A drone's landing legs hang from cross beams just outside two plywood bulkheads. Each beam end needs a bracket that takes its load into the plywood side frame on the other side of the bulkhead.

- Datum: bulkhead mid-plane and the beam's mid-height. The bulkhead is 4 mm thick.
- The beam, 50 mm wide and 6 mm thick, is centred 28 mm outside the bulkhead and slides in endwise.
- The side frame starts 2 mm inside the bulkhead; its flat face is free for bonding up to 101 mm inward. From 2 mm below the datum its lower corner is cut back, to as much as 25 mm inside the bulkhead at 11.5 mm below.
- The side frame leans 3° inward toward its top, so the level beam meets it 3° off square.
- The bulkhead may be slotted from 15 mm below to 42 mm above the datum, 4 mm wide.
- Outside, stay within 65 mm of the bulkhead.
- Hard landing: about 1,100 N upward at each beam end.
- Four per aircraft, 96 a year.

The load acts 30 mm beyond the end of the side frame, so the bracket is a short cantilever: 1,100 N x 30 mm = 33 N m. A flat plate on edge takes this well and passes through a narrow slot. At 2.5 mm thick and 49 mm deep, its section modulus is 1,000 mm³ and the stress 33 MPa. Above the beam's opening, the remaining 34 mm strip has about 57 MPa.

I cut it by laser from 7075-T6 sheet, with no bends. The opening is 50.3 x 6.5 mm, so the beam slides in with room for glue. Outside the bulkhead the top edge slopes down, since the bending moment falls toward the end.

The load also turns the bonded end, so the plate runs back to 100 mm inside the bulkhead. A 60 x 20 mm window lies in that part.

The part in FreeCAD (millimetres):

```python
"""Leg cheek. Bonded on a side frame, it reaches through the bulkhead and holds one end of a leg beam.

y points outward from the bulkhead's mid-plane; z runs up the side frame, and the beam's mid-height lies at z = -79.5.
"""

import math
import FreeCAD as App
import Part
from FreeCAD import Vector

PLY = 4
WING_Z = 465
DIHEDRAL = 3
BULKHEAD_Y = {"Nose bulkhead": -828, "Front bulkhead": -638, "Middle bulkhead": -425, "Rear bulkhead": 179, "Tail bulkhead": 428}
FRAME_X = 125
FRAME = 5
LEG_Y = (-666, 207)
LEG_WIDTH = 50
LEG_TOP = 362
LEG_SADDLE, LEG_BEAM, LEG_OFFSET = 27, (256, LEG_WIDTH, 6), LEG_Y[1] - BULKHEAD_Y["Rear bulkhead"]
CHEEK, CHEEK_Y, CHEEK_Z = 2.5, (-100, 59), (-91, -42)  # outward from its bulkhead, and up the side frame


def sin(degrees):
    return math.sin(math.radians(degrees))


def cos(degrees):
    return math.cos(math.radians(degrees))


CHEEK_X = FRAME_X - (FRAME + CHEEK) / 2


def block(y, z, width, height):
    """A block through the cheek's thickness, centred on (y, z)."""
    return Part.makeBox(CHEEK, width, height, Vector(-CHEEK / 2, y - width / 2, z - height / 2))


def window(y, z, width, height, corner=12):
    opening = block(y, z, width, height)
    return opening.makeFillet(corner, [e for e in opening.Edges if e.BoundBox.XLength > CHEEK / 2])


(inner, outer), (low, high), (_, width, thickness) = CHEEK_Y, CHEEK_Z, LEG_BEAM
slot = (LEG_TOP + LEG_SADDLE + thickness / 2 - WING_Z - CHEEK_X * sin(DIHEDRAL)) / cos(DIHEDRAL)
outline = [(inner, low), (outer, low), (outer, slot + 12), (PLY, high), (inner, high), (inner, low)]
profile = Part.Face(Part.makePolygon([Vector(-CHEEK / 2, y, z) for y, z in outline]))
cheek = profile.extrude(Vector(CHEEK, 0, 0))
cheek = cheek.cut(block(LEG_OFFSET, slot, width + 0.3, thickness + 0.5))
cheek = cheek.cut(window(inner / 2, (low + high) / 2, 60, 20, 9))

result = cheek
Part.show(result)
```
